Wires pass through the middle of a robot joint, inside a motor shaft that spins at up to 3,200 rpm, and this part keeps the two apart. It turns slowly with the joint's output and carries an encoder ring's hub at its far end. Measured from the output flange's seat on the gear, the flange offers a Ø20 mm socket 8.5 deep; going the other way there is a Ø23 bore through the gear, then Ø25 in the shaft, then a ball bearing 20 × 27 × 4 whose near face is 120.5 mm away. The encoder hub, bore Ø20, needs a seat out to 134.5 mm, on which its two M2 set screws bear. Lengths in the joint can add up 0.7 mm wrong. A pressed-in bush of Ø18 guides the wires. 1,500 a year.

Two things matter here: the far end must run true for the encoder, and the tube mustn't load the bearing endwise.

I turn it from 6061, 142.7 mm long. One end is Ø20.03 and is pressed 8.2 mm into the flange's socket, up to a shoulder. The middle is Ø22, which leaves 0.5 mm all round in the gear and 1.5 in the spinning shaft.

The far 15 mm are Ø19.99, for both the bearing and the encoder hub. With 0.01 mm of play the tube slides in the bearing. Its shoulder stops 1 mm short of the bearing's face, more than the 0.7 mm that the lengths can be out.

The bore is Ø18 throughout and takes the bush. That leaves a 2 mm wall in the middle and 1 mm at the seats, which carry hardly any load but that of the hub's set screws. These are tightened to 0.05 N m only: about 125 N each, plenty for a light encoder ring. At 0.2 N m it would be 500 N, which can dent the wall.

The part in FreeCAD (millimetres):

```python
"""Large wire tube. The output flange's seat on the gear lies at z = 82, and the encoder's end points toward -z."""

import FreeCAD as App
import Part
from FreeCAD import Vector

PILOT = 3  # height of a centring spigot
CLOSE = 0.01  # play of the spigots and seats that centre motor shaft and encoders; they are fine-turned to H6/h6
TUBE_PRESS = 0.03  # of the wire tube in its flange, and of the bush in the tube
EDGE = 0.3  # broken edge
BEARING_WIDTH = 7  # 6806 and 6807
TUBE_BEARING_WIDTH = 4  # 6702 and 6704
TUBE_FLOAT = 1  # the wire tube slides in its bearing, and takes up the tolerance of the stack, 0.7 at worst
SET_M = 2


class JointSize:
    """Sizes of a joint. Its axis is z, with the output toward +z; the neck points along +x at z = 0."""

    def __init__(self, name):
        def size(large, small):
            return large if name == "Large" else small

        # Housing and cap
        self.front = size(90, 68)  # to the face that the output carries

        # Output flange and wire tube
        self.flange_t = size(12, 6)
        self.flange_recess = size(4, 1.5)
        self.tube_d, self.tube_bore, self.tube_seat = size((22, 18, 20), (18, 13, 15))
        self.tube_socket = size(8.5, 5.5)

        # Strain wave gear unit, size 32 or 20
        self.gear_face = self.front - self.flange_t + self.flange_recess
        self.gear_back = self.gear_face - size(53, 35)

        # Motor
        self.stack = size(20, 13)
        self.winding = size(5.5, 4)
        self.can_floor = self.gear_back - PILOT - 1.5 - BEARING_WIDTH
        self.stack_front = self.can_floor - 1 - self.winding
        self.stack_back = self.stack_front - self.stack
        self.plate_front = self.stack_back - self.winding - 1
        self.can_back = self.plate_front - size(2.5, 2)
        self.plate_back = self.can_back - size(6, 4)

        # Brake, encoders and board
        self.long_post = size(27, 22)
        self.reader = self.plate_back - self.long_post
        self.ring_seat = self.reader + 3
        self.shaft_end = self.ring_seat + 2.5
        self.tube_bearing = self.shaft_end + 3
        self.tube_end = self.ring_seat - 2.5 - SET_M


LARGE = JointSize("Large")


def half_section(*corners):
    """The face of a round piece from corners (diameter, z) or (diameter, z, chamfer)."""
    points = []
    for i, (d, z, *edge) in enumerate(corners):
        corner = Vector(d / 2, 0, z)
        if edge:
            for other in (corners[i - 1], corners[(i + 1) % len(corners)]):
                toward = Vector(other[0] / 2, 0, other[1]) - corner
                toward.normalize()
                points.append(corner + toward * edge[0])
        else:
            points.append(corner)
    return Part.Face(Part.makePolygon(points + points[:1]))


j = LARGE

end, shoulder = j.gear_face + j.tube_socket - EDGE, j.tube_bearing + TUBE_BEARING_WIDTH + TUBE_FLOAT
seat, plug = j.tube_seat - CLOSE, j.tube_seat + TUBE_PRESS
section = half_section((j.tube_bore, j.tube_end, EDGE), (seat, j.tube_end, EDGE), (seat, shoulder), (j.tube_d, shoulder),
                       (j.tube_d, j.gear_face), (plug, j.gear_face), (plug, end, EDGE), (j.tube_bore, end, EDGE))
tube = section.revolve(Vector(0, 0, 0), Vector(0, 0, 1), 360)

result = tube
Part.show(result)
```
